- Job: carry one side bearing of a bevel differential, and tie it to the block that holds the pinion.
- Datum: the differential's axis, and the block's side face. Distances run outward from that face.
- Bearing: 24 mm outside, 15 mm bore, 5 mm wide, from 0 to 5 mm. It must not move outward.
- Block: one M4 thread 34 mm from the axis toward the pinion, and two 4 mm dowels level with it, 9 mm to either side. The block ends 39 mm from the axis and is 26 mm high.
- An output cup turns from 6.5 mm outward.
- Case: its cap bears on the cheek 15 mm from the axis, on the side away from the pinion, and clamps it against the case's back at 39 mm. The pocket is 30.4 mm high at the bearing and 26.4 mm at the block, and its wall stands 6.2 mm outward.
- Load at peak torque: about 300 N across the bearing, square to the line toward the pinion, and 150 N outward.
- Closed gearbox.
- 80 a year.

The bearing's position sets the gear mesh, so the seat and the dowel holes matter most. I mill the cheek from 6061 plate, and bore the seat and ream the dowel holes in one set-up.

It is 6 mm thick, which leaves 0.2 mm to the case's wall and 0.5 mm to the turning cup. The seat is 23.98 mm for a light press and 5 mm deep. Behind it a 1 mm lip with a 21 mm opening stops the outer ring and stays clear of the inner one. The wall round the seat is 3 mm.

The 300 N acts 34 mm from the dowels, a moment of 10.2 N m. Over their 18 mm spacing that is about 570 N each. With the 300 N itself shared between them it comes to 590 N, or 47 MPa of shear in a 4 mm pin. The dowels therefore hold the position, and one countersunk M4 screw holds the cheek against the block. The 150 N outward pries about the block's end, 39 mm from the axis and 5 mm from the screw, and so pulls on the screw with 150 x 39 / 5, about 1.2 kN. Tightened to 3 N m, the screw clamps with about 3.7 kN, which is enough. The dowel holes are 4.02 mm, so the cheek slips on and off for shimming.

The model, in CadQuery:

```python
"""Gearbox cheek."""

import cadquery as cq

PINION_BEARINGS = (29, 41)
MOUNT_SEAT = 23.98
BLOCK_BACK, BLOCK_H, CHEEK_T, CHEEK_SCREW, CHEEK_DOWELS = 39, 26, 6, (34, 0), [(34, -9), (34, 9)]
DOWEL_FITS = (3.98, 4.02)

r, h, back = 15, BLOCK_H / 2, BLOCK_BACK

part = (
    cq.Workplane("YZ")
    .polyline([(-15, -r), (4, -r), (PINION_BEARINGS[0], -h), (back, -h), (back, h), (PINION_BEARINGS[0], h), (4, r), (-15, r)])
    .close()
    .extrude(CHEEK_T)
    .edges("|X").edges("<Y").fillet(14.5)
)

part = part.faces("<X").workplane(origin=(0, 0, 0)).cskHole(MOUNT_SEAT, 24.6, 90, depth=5)
part = part.faces(">X").workplane(origin=(0, 0, 0)).hole(21)
part = part.faces(">X").workplane(origin=(0, 0, 0)).pushPoints([CHEEK_SCREW]).cskHole(4.5, 8.96, 90)
part = part.faces(">X").workplane(origin=(0, 0, 0)).pushPoints(CHEEK_DOWELS).hole(DOWEL_FITS[1])

result = part
```
